- Body of an enclosed, motor-driven linear axis. Datum: drive screw's axis at mid-length, x along it.
- Holds two 5 mm steel rods, 407 long, 20 either side of the axis; one end at x = 175.5.
- The carriage that runs on them is 37 wide over its rollers and reaches 16 above and 13.4 below the axis. Its 9.6 wide neck leaves through the top and travels to x = 159; the dust strip's guide, 9 wide, runs ahead of it in the slot to x = 170. A keyway in the carriage's +y side, 2 deep and 2.8 high, 8.5 above the axis, runs over a rib on the wall, so that it goes in one way round only.
- Over the slot: a steel dust strip, 16 wide, held down by two magnetic tapes 3 x 0.3, 7.1 either side of the axis.
- From x = 176 to the end at 232: motor unit, 42 square, 49.5 over its corners. Its foot takes two M3 screws from below, at x = 152.5 and 171. Two switch leads pass the motor on the +y side, 6.1 below the axis and out to 21.9 off centre.
- End caps: M4 on a 40 square. Their pilots, 2 long and 49.5 over the diagonals, enter both ends.
- Machine: M4 at 32 pitch, in both sides 20 below the axis, and underneath 20 either side. None of these may open inside.
- A key must reach three roller screws from below, one at a time, 12 off centre on the +y side. A rubber plug with a 6 mm head then closes its way in.
- Loads: 220 N down and up to 260 N outward on one rod.
- Room: 55 x 55.
- Dusty; 50,000 a year.

A constant section with rod seats and many threads suits an extruded hollow in 6063-T6, 48 mm square. The rods lie in grooves whose lips are rolled over them, so the walls support them along their whole length.

The lower corners are 11 mm thick. Threads 7 mm deep end blind there, and the underside holes are shifted by 16 mm so that they miss the side holes. Beside the motor the threads shorten to 5 mm.

The 11 mm slot clears the neck by 0.7 mm a side. It is milled, not extruded, so it can stop at x = 174.5 and leave a closed tube round the motor. The motor's pocket is an octagon 42.5 mm across, 50 mm across its diagonal flats. It leaves 1.25 mm of wall under the outside grooves, 0.95 mm under the two shallow ones for the tapes, and still passes the cap screws.

Counterbores sink the foot screws, and one 5 mm hole in the floor admits the key.

The model, in CadQuery:

```python
"""Housing."""

from math import radians, cos, sin, sqrt, tan
import cadquery as cq

LENGTH = 464
BODY = 48
HALF = BODY / 2
END = LENGTH / 2
CORNER_R = 1.2
GROOVE_FROM, GROOVE_TO, GROOVE_DEPTH = 8, 16, 1.5
DECK = HALF - GROOVE_DEPTH
HOLE_PITCH, SIDE_HOLES, HOLE_ROW = 32, 14, 20
CAP_SCREW_SQUARE = 40
MOUNTING_THREAD, CAP_THREAD = 7, 11
SHORT_THREAD, SHORT_RUN_OUT = 5, 1.5  # keeps the holes beside the motor blind
TAPE_W, TAPE_Y = 3, 7.1
TAPE_T, TAPE_PLAY = 0.3, 0.15
INSIDE, ROOF, ROOF_CHAMFER = 20, 19.5, 5
BOSS, BOSS_CHAMFER = 13, 2
SLOT = 11
ROD_D, ROD_Y = 5, 20
ROD_LIP, ROD_LIP_HALF = 1.1, 3.8
OPEN_LIP, OPEN_ANGLE = 1.3, 10  # the lips as extruded, before they are rolled onto the rod
KEY_Y = 16.6
KEY_Z = 8.5
KEY_T = 1.6
WIRE_WAY_Z, WIRE_WAY_W, WIRE_WAY_Y = -6.1, 3.2, 22.6
POCKET_HALF, POCKET_DIAGONAL, POCKET_R = 21.25, 25, 7.2
POCKET_DEPTH, REGISTER_DEPTH = 56, 2.5
SHOULDER_X = END - POCKET_DEPTH
SLOT_END = SHOULDER_X - 1.5  # the roof stays closed over the motor
COUNTERBORE_D, COUNTERBORE_DEPTH = 6.5, 1.8
ACCESS_D = 5
LEAD_IN = 0.4
CARRIAGE_X = -102.5
ACCESS_X = CARRIAGE_X
ROLLER_Y = 12
MOUNT_T = 6
FOOT_SCREWS = (11, 29.5)
MOTOR_X = SHOULDER_X + MOUNT_T
PITCH = {2: 0.4, 3: 0.5, 4: 0.7}
CLEARANCE = {2: 2.4, 3: 3.4, 4: 4.5}
RUN_OUT = 2  # pitches drilled past a thread's end
DRILL_POINT = 118
SIDE_HOLE_X = [(k - (SIDE_HOLES - 1) / 2) * HOLE_PITCH for k in range(SIDE_HOLES)]
UNDER_HOLE_X = [x + HOLE_PITCH / 2 for x in SIDE_HOLE_X[:-1]]  # half a pitch along, to miss the side holes
FOOT_SCREW_X = [MOTOR_X - along for along in FOOT_SCREWS]


def square(side):
    return [(u * side / 2, v * side / 2) for u, v in ((1, 1), (-1, 1), (-1, -1), (1, -1))]


def both_sides(points):
    return points + [(-u, v) for u, v in reversed(points)]


def octagon(half, diagonal):
    short = diagonal * sqrt(2) - half
    return both_sides([(short, -half), (half, -short), (half, short), (short, half)])


def point_length(d):
    return d / 2 / tan(radians(DRILL_POINT / 2))


def drill_depth(size, thread, run_out=RUN_OUT):
    return thread + run_out * PITCH[size]


def turned(*profile):
    """A solid of revolution about z from (radius, z) corners."""
    return cq.Workplane("XZ").polyline(profile).close().revolve(360, (0, 0, 0), (0, 1, 0)).val()


def tapped_hole(size, thread, run_out=RUN_OUT):
    """The room of a tapped hole with a chamfered mouth, from z = 0 down."""
    r, core, lead = size / 2, (size - PITCH[size]) / 2, size / 20
    mouth = [(0, 0), (r + lead, 0), (r, -lead), (r, -thread)]
    deep = drill_depth(size, thread, run_out)
    return turned(*mouth, (core, -thread), (core, -deep), (0, -deep - point_length(2 * core)))


def bar(points):
    """A prism over the housing's length from (y, z) corners."""
    return cq.Workplane("YZ", origin=(-END, 0, 0)).polyline(points).close().extrude(LENGTH)


def rounded_bar(width, height, r):
    return cq.Workplane("XY").box(LENGTH, width, height).edges("|X").fillet(r)


def body_bar():
    """The grooved square that housing and caps share."""
    ridge = [(GROOVE_FROM + GROOVE_DEPTH, DECK), (GROOVE_FROM, HALF)]
    groove = [(GROOVE_TO, HALF), (GROOVE_TO - GROOVE_DEPTH, DECK), *ridge]
    side = [(v, u) for u, v in groove]
    points = [(u, -v) for u, v in reversed(groove)] + [(HALF, -HALF)] + [(u, -v) for u, v in side]
    points += side[::-1] + [(HALF, HALF)] + groove[:2]
    return (
        bar(both_sides(points))
        .edges("|X")
        .filter(lambda e: min(abs(e.Center().y), abs(e.Center().z)) > DECK)
        .fillet(CORNER_R)
    )


def pocket_outline(play=0):
    points = octagon(POCKET_HALF - play, POCKET_DIAGONAL - play)
    return cq.Sketch().polygon(points + points[:1]).vertices().fillet(POCKET_R - play)


def rod_seat(rolled):
    """A rod's groove. As extruded it opens toward the middle. After slotting, a mandrel is drawn through the housing:
    it beds both rods at their spacing, within 0.02, and rolls the lips onto them."""
    r, lean = ROD_D / 2, radians(OPEN_ANGLE)
    seat = cq.Workplane("YZ", origin=(-END, 0, 0)).circle(r).extrude(LENGTH)
    if not rolled:
        flank = [(r * sin(lean), r * cos(lean)), (-r, r / cos(lean) + r * tan(lean))]
        seat = seat.union(bar(flank + [(u, -v) for u, v in reversed(flank)]))
    return seat.translate((0, ROD_Y, 0))


def housing_profile(rolled):
    """The extruded profile, a closed hollow; the slot is milled into it."""
    seat, lip = rod_seat(rolled), ROD_LIP if rolled else OPEN_LIP
    foot = ROD_LIP_HALF + ROD_LIP
    key = rounded_bar(HALF - KEY_Y, KEY_T, 0.6).translate((0, (HALF + KEY_Y) / 2, KEY_Z))
    room = (
        bar(both_sides([
            (BOSS, -INSIDE), (BOSS, -BOSS - BOSS_CHAMFER), (BOSS + BOSS_CHAMFER, -BOSS), (INSIDE, -BOSS),
            (INSIDE, -foot), (INSIDE - lip, lip - foot), (INSIDE - lip, foot - lip), (INSIDE, foot),
            (INSIDE, ROOF - ROOF_CHAMFER), (INSIDE - ROOF_CHAMFER, ROOF)]))
        .edges("|X")
        .filter(lambda e: abs(e.Center().z) > GROOVE_FROM)
        .fillet(1)
        .cut(key)
    )
    tapes = (
        cq.Workplane("YZ", origin=(-END, 0, 0))
        .pushPoints([(-TAPE_Y, DECK), (TAPE_Y, DECK)])
        .rect(TAPE_W + 2 * TAPE_PLAY, 2 * TAPE_T)
        .extrude(LENGTH)
    )
    wire_way = rounded_bar(2 * WIRE_WAY_Y, WIRE_WAY_W, 0.5).translate((0, 0, WIRE_WAY_Z))
    return (
        body_bar()
        .cut(room)
        .cut(tapes)
        .cut(seat)
        .cut(seat.rotate((0, 0, 0), (1, 0, 0), 180))
        .cut(wire_way)
    )


def by_depth(row):
    """A row of mounting holes as (places, thread, run-out): the deep ones, and the short ones beside the motor's pocket."""
    return [([x for x in row if x < SHOULDER_X], MOUNTING_THREAD, RUN_OUT), ([x for x in row if x >= SHOULDER_X], SHORT_THREAD, SHORT_RUN_OUT)]


def drill(body, face, points, hole):
    """Sink a hole's room into the body at points of a face."""
    return body.copyWorkplane(face).pushPoints(points).cutEach(lambda loc: hole.moved(loc), True)


rolled = True

pocket, mouth = pocket_outline(), pocket_outline(-LEAD_IN)
cap_hole = tapped_hole(4, CAP_THREAD)
underside = cq.Workplane(cq.Plane(origin=(0, 0, -HALF), xDir=(1, 0, 0), normal=(0, 0, -1)))

housing = housing_profile(rolled)
housing = housing.cut(
    cq.Workplane("XY", origin=(-END, 0, DECK)).slot2D(2 * (SLOT_END + END), SLOT).extrude(ROOF - DECK)
)

for way, depth in ((1, POCKET_DEPTH), (-1, REGISTER_DEPTH)):
    end_face = cq.Workplane(cq.Plane(origin=(way * END, 0, 0), xDir=(0, way, 0), normal=(way, 0, 0)))
    housing = housing.cut(end_face.placeSketch(pocket).extrude(-depth))
    sunk = pocket.moved(cq.Location(cq.Vector(0, 0, -LEAD_IN)))
    housing = housing.cut(end_face.placeSketch(mouth, sunk).loft(ruled=True))
    housing = drill(housing, end_face, square(CAP_SCREW_SQUARE), cap_hole)

for places, *depths in by_depth(SIDE_HOLE_X):
    for way in (1, -1):
        side_face = cq.Workplane(cq.Plane(origin=(0, way * HALF, -HOLE_ROW), xDir=(1, 0, 0), normal=(0, way, 0)))
        housing = drill(housing, side_face, [(x, 0) for x in places], tapped_hole(4, *depths))

for places, *depths in by_depth(UNDER_HOLE_X):
    points = [(x, y) for x in places for y in (-HOLE_ROW, HOLE_ROW)]
    housing = drill(housing, underside, points, tapped_hole(4, *depths))

housing = (
    housing.copyWorkplane(underside)
    .pushPoints([(x, 0) for x in FOOT_SCREW_X])
    .cboreHole(CLEARANCE[3], COUNTERBORE_D, COUNTERBORE_DEPTH, HALF - INSIDE + 1)
)
housing = (
    housing.copyWorkplane(underside)
    .pushPoints([(ACCESS_X, -ROLLER_Y)])
    .cboreHole(ACCESS_D, COUNTERBORE_D, GROOVE_DEPTH, HALF - BOSS)
)

result = housing
```
